Where a detachable wing panel meets the centre wing, its first rib closes the panel and carries everything that crosses the joint. Positions are (y behind the leading edge, z above the flat underside), in mm.

- Wing section: chord 320, height 40.5, trailing edge 1.7 thick. The skin is 0.8 and bonded on.
- Spar tube, 17.9 outside: (135, 17).
- Locating pin, 8 across with a flat 3 below its axis: (238, 11). It is bonded in, and its 12 flange lies on the outboard face.
- Electrical connector, 18 wide and 9 high: (176, 17), bonded in.
- Rear web, 1 thick, with a tenon 8 high: (198, 15).

The inboard face lies flat against the neighbouring rib. The spar is bonded into this rib but free to turn in the centre wing, so the pin alone holds the panel's angle. In a 4 g pull-up, 59 N of lift acts 28 ahead of the spar. Two per aircraft, 120 a year.

The pin is 103 mm behind the spar, so it takes 59 x 28/103 = 16 N. In 2 mm birch plywood that is 16/(8 x 2) = 1 MPa under the pin, and the sheet is stiff enough to keep its flange square.

The outline lies 0.95 mm inside the wing section: skin plus 0.15 mm of glue. It stops at 305 mm, because toward the trailing edge the two skins leave no room for wood.

Everything that crosses the joint lies at or behind the spar, so the large lightening window is ahead of it, with a rim of about 3.5 mm above and below. Behind the spar only a small window of 23 x 11 mm is cut, between web and pin.

The pin's hole is 8.3 mm with a matching flat, so the pin can't be bonded in at the wrong angle. The spar's hole is 18.1 mm. All of it is one laser cut, which holds the pin's height relative to the spar, and that sets the panel's angle. The glue, 0.15 mm round the pin and 0.1 mm round the spar, can shift it by 0.25/103, or 0.14 degrees, at most.

CAD program (build123d, mm):

```python
"""Root rib, drawn flat: x runs aft from the leading edge, y up from the wing's underside, z through the sheet."""

import math
from itertools import pairwise
from build123d import *

BOND = 0.15  # glue line, under the skin and round the pin
FIT = 0.1  # play on each side in a laser-cut hole or slot
THIN_PLY = 1
PLY = 2
RIM = 3.5  # wood left round a lightening window
FACING, CORE = 0.1, 0.6
SKIN = CORE + 2 * FACING
CHORD, TIP_CHORD, TRAILING_EDGE = 320, 245, 1.7
PANEL_SPAN = 880
WING_NOSE = [(40, 0, 340), (0, 5.5, 5), (0, 17, 8), (16, 30, 42), (65, 40.5, 220), (148, 40.5, 320)]  # flat-bottomed, 12.7 % thick
SPAR_Y = 135
SPAR_Z = 17
OUTER_SPAR_D = 17.9
COMB_Y = 198
COMB_LAP = 15
COMB_TENON = 8
BAYS_END = 262  # of the ribs' lightening windows
PIN_Y = 238
PIN_Z = 11
PIN_D = 8
PIN_FLAT = 3
PLUG_Y = 176
PLUG = (18, 9, 10)
UNDER_SKIN = SKIN + BOND


def wing_top(y):
    """The height of the straight rear part of the upper skin."""
    return TRAILING_EDGE + (CHORD - y) * (WING_NOSE[-1][1] - TRAILING_EDGE) / (CHORD - WING_NOSE[-1][0])


def wing_corners(x=0, end=CHORD):
    """The wing's section x outboard of the joint: it shrinks toward the straight trailing edge."""
    k = 1 - (1 - TIP_CHORD / CHORD) * x / PANEL_SPAN
    nose = [(CHORD - (CHORD - y) * k, z * k + TRAILING_EDGE * (1 - k) * (i > 1), r) for i, (y, z, r) in enumerate(WING_NOSE)]
    return [(end, 0, 0), *nose, (end, wing_top(end), 0)]


def inset_corners(corners, inset):
    points = [Vector(y, z) for y, z, _ in corners]
    inward = [Vector((b - a).Y, (a - b).X).normalized() for a, b in pairwise([points[-1], *points, points[0]])]
    points = [p + (m + n) * (inset / (1 + m.dot(n))) for p, (m, n) in zip(points, pairwise(inward))]
    return [(p.X, p.Y, radius - inset) for p, (_, _, radius) in zip(points, corners)]


def foil(corners, inset=0):
    """A section with its corners rounded, inset all round."""
    corners = inset_corners(corners, inset)
    with BuildSketch() as sketch:
        Polygon(*[(y, z) for y, z, _ in corners[::-1]], align=None)
        for y, z, radius in corners[1:-1]:
            fillet(sketch.vertices().sort_by_distance((y, z))[0], radius)
    return sketch.sketch


def band(x=(-999, 999), y=(-999, 999), r=0, mode=Mode.ADD):
    """A rectangle between limits, with round corners."""
    with Locations((sum(x) / 2, sum(y) / 2)):
        size = [max(v) - min(v) for v in (x, y)]
        return RectangleRounded(*size, r, mode=mode) if r else Rectangle(*size, mode=mode)


def holes(d, places):
    with Locations(*places):
        Circle(d / 2, mode=Mode.SUBTRACT)


def softened(sketch, r=2):
    """Lightening windows with their corners rounded where the sides are long enough; slivers are left as wood."""
    faces = []
    for face in sketch.faces():
        corners = []
        for vertex in face.vertices():
            sides = [(e.length, e.tangent_at(t) * (1 - 2 * t)) for e in face.edges() for t in (0, 1) if (e @ t - Vector(vertex)).length < 1e-4]
            angle = math.radians(sides[0][1].get_angle(sides[-1][1]))
            if 0.1 < angle < 2.9 and min(sides[0][0], sides[-1][0]) > 2.05 * r / math.tan(angle / 2):
                corners.append(vertex)
        if face.area > 120:
            faces.append(face.fillet_2d(r, corners) if corners else face)
    return faces


def wing_bays(spar):
    """A rib's lightening windows, from y to y: ahead of the spar, between spar and rear web, behind the web. This rib has only the first."""
    post, web = spar / 2 + RIM, THIN_PLY / 2 + RIM
    return [(0, SPAR_Y - post), (SPAR_Y + post, COMB_Y - web), (COMB_Y + web, BAYS_END)]


def comb_slot(tenon=0):
    """A rib's slot for the rear web: open to the top, or closed round a tenon of that height, with room for glue behind it."""
    heights = (COMB_LAP - tenon / 2 - FIT, COMB_LAP + tenon / 2 + FIT) if tenon else (COMB_LAP, 99)
    band((COMB_Y - THIN_PLY / 2 - FIT, COMB_Y + THIN_PLY / 2 + (0.4 if tenon else FIT)), heights, mode=Mode.SUBTRACT)


def rib_sketch(x, spar, bays, end=CHORD - 14, tenon=0):
    """A wing rib x outboard of the joint, with its spar hole, its slot and its windows."""
    corners = wing_corners(x, end)
    with BuildSketch() as windows:
        for front, rear in bays:
            band((max(front, corners[2][0] + 14), rear))
        add(foil(wing_corners(x, BAYS_END + 10), UNDER_SKIN + RIM), mode=Mode.INTERSECT)
    with BuildSketch() as rib:
        add(foil(corners, UNDER_SKIN))
        holes(spar + 2 * FIT, [(SPAR_Y, SPAR_Z)])
        comb_slot(tenon)
        add(softened(windows.sketch), mode=Mode.SUBTRACT)
    return rib.sketch


def pin_hole(play):
    """The room for the incidence pin, with its flat below."""
    with BuildSketch() as hole:
        Circle(PIN_D / 2 + play)
        band(y=(-PIN_D, -PIN_FLAT - play / 3), mode=Mode.SUBTRACT)
    return hole.sketch


x = PLY
spar = OUTER_SPAR_D

with BuildPart() as rib:
    with BuildSketch():
        add(rib_sketch(x, spar, wing_bays(spar)[:1], tenon=COMB_TENON))
        band((COMB_Y + 6, PIN_Y - 11), (6, 17), 5, Mode.SUBTRACT)
        add(Pos(PIN_Y, PIN_Z) * pin_hole(BOND), mode=Mode.SUBTRACT)
        with Locations((PLUG_Y, SPAR_Z)):
            Rectangle(PLUG[0] + 2 * FIT, PLUG[1] + 2 * FIT, mode=Mode.SUBTRACT)
    extrude(amount=PLY)

result = rib.part
```
